- This is the right front leg of a 19 g toy that shuffles along by shaking. It has no joint.
- Datum: middle of the sole; x forward, y outward, z up.
- It plugs into a chassis with its underside at z 31.5. The pocket spans x -13.4 to -4.2 and y -2.0 to 1.0, and is 5.3 deep. Crush ribs narrow it to 2.74 mm.
- A 2.7 mm bar crosses the pocket along y, at x -10.0, z 35.2.
- The gearbox flank comes out to y -2.25 near z 24.5.
- A 1.2 mm wire runs outward past the leg at x -11.9, z 24.5, and must stay free.
- The foot should also fit the range's 3 mm peg holes.
- Load: 8 N sideways at the sole, without damage.
- A child pushes it in by hand and pulls it out again. Number: 200,000 a year.

The leg must carry 8 N at the sole and hold in the chassis by a push alone. It is moulded in ABS, lying flat.

The blade is a channel 4 mm thick, with a 1.2 mm outer floor and 1.1 mm rims. The hollow faces inward, so the visible side is smooth. It tapers from 10.5 mm at the hip to about 6 above the ankle, as the bending does. Just under the hip, 8 N × 30 mm on about 8 mm³ gives 30 MPa, below the 40 or so at which ABS yields.

The tab is 9.0 × 2.8 mm and 5.1 high, so the pocket's ribs crush by 0.06 mm. Its 2.64 mm slot grips the bar and has chamfers to find it. The blade slants forward from hip to foot, which leaves the wire free.

The foot is a 3 mm peg with a rounded end that slides over the table.

The part in build123d (millimetres):

```python
"""Right front leg, drawn lying flat: x forward, y up, z outward, with the middle of the sole at (25.9, 0, 0)."""

import functools
from build123d import *

WALL = 1.2
DRAFT = 1.0
PIN_D = 3.0  # the kit's system size: rail, head bar, spigots, hip pegs and feet
GRIP = 0.06
LEAD_IN, ROOT_R = 0.3, 0.3
OVER = 0.5  # by how much a cut or a joined feature runs past a face
HIP_Z = 31.5  # underside of the chassis
LEG_BAR_X, LEG_BAR_Z, LEG_BAR_D = 15.9, 3.7, 2.7  # takes the fork of a front leg
LEG_T, LEG_EDGE_R, LEG_RIM = 4.0, 1.2, 1.1
ANKLE_Z, ANKLE_R, TOE_R = 4.0, 3.0, 1.1
FRONT_LEG_Y, FRONT_FOOT_X = 11.7, 25.9
FRONT_LEG = [(12.4, HIP_Z), (22.4, 6.2), (24.1, ANKLE_Z), (27.7, ANKLE_Z), (28.6, 6.6), (22.9, HIP_Z)]
TAB_X = (12.6, 21.6)
TAB_Y = (9.8, 12.6)
TAB_H = 5.1
TAB_R = 1.2


def drafted(sketch, z0, z1, mode=Mode.ADD, draft=DRAFT):
    """Extrudes the sketch from z0 to z1, narrowing on the way."""
    prism = extrude(sketch, amount=abs(z1 - z0), taper=draft, mode=Mode.PRIVATE)
    add(Pos(0, 0, z0) * (prism if z1 > z0 else prism.mirror(Plane.XY)), mode=mode)


def leg_blade(outline):
    """The tapered body of a leg, drafted both ways from its middle and rounded on its outer face."""
    with BuildPart() as part:
        with BuildSketch(mode=Mode.PRIVATE) as side:
            Polygon(*outline, align=None)
            fillet(side.vertices().sort_by(Axis.Y)[2:4], ANKLE_R)
        drafted(side.sketch, 0, LEG_T / 2)
        drafted(side.sketch, 0, -LEG_T / 2)
        fillet(part.edges().group_by(Axis.Z)[-1].sort_by(Axis.Y)[:-1], LEG_EDGE_R)
    return part.part


def leg_pocket(outline, floor):
    """The hollow in the inner face of a leg, which leaves a rim all round the outline."""
    with BuildPart() as part:
        with BuildSketch(Plane.XY.offset(-LEG_T / 2)):
            Polygon(*outline, align=None)
            offset(amount=-LEG_RIM, kind=Kind.INTERSECTION)
        extrude(amount=floor + LEG_T / 2)
        draft(part.faces().filter_by(Axis.Z, reverse=True), Plane.XY.offset(-LEG_T / 2), DRAFT)
        fillet(part.edges().filter_by(lambda e: e.center().Z > OVER - LEG_T / 2), ROOT_R)
    return part.part


def round_peg(x, root, tip):
    """A peg of the system size along y, with a rounded tip."""
    with BuildPart() as part:
        with Locations((x, (root + tip) / 2, 0)):
            Cylinder(PIN_D / 2, abs(tip - root), rotation=(90, 0, 0))
        fillet(part.edges().filter_by(GeomType.CIRCLE).sort_by(Axis.Y)[-1 if tip > root else 0], TOE_R)
    return part.part


@functools.cache
def front_leg_skin():
    with BuildPart() as part:
        add(leg_blade(FRONT_LEG))
        add(round_peg(FRONT_FOOT_X, ANKLE_Z + OVER, 0))
        with BuildSketch(Plane.XY.offset(TAB_Y[0] - FRONT_LEG_Y)) as tab:
            with Locations((sum(TAB_X) / 2, HIP_Z - OVER)):
                Rectangle(TAB_X[1] - TAB_X[0], TAB_H + OVER, align=(Align.CENTER, Align.MIN))
            fillet(tab.vertices().group_by(Axis.Y)[-1], TAB_R)
            with Locations((LEG_BAR_X, HIP_Z + LEG_BAR_Z + TAB_H / 2)):
                SlotCenterToCenter(TAB_H, LEG_BAR_D - GRIP, rotation=90, mode=Mode.SUBTRACT)
            chamfer(tab.vertices().group_by(Axis.Y)[-1].sort_by(Axis.X)[1:3], LEAD_IN)
        extrude(amount=TAB_Y[1] - TAB_Y[0])
    return part.part


@functools.cache
def front_leg_room():
    return leg_pocket(FRONT_LEG, LEG_T / 2 - WALL)


with BuildPart() as part:
    add(front_leg_skin())
    add(front_leg_room(), mode=Mode.SUBTRACT)

result = part.part
```
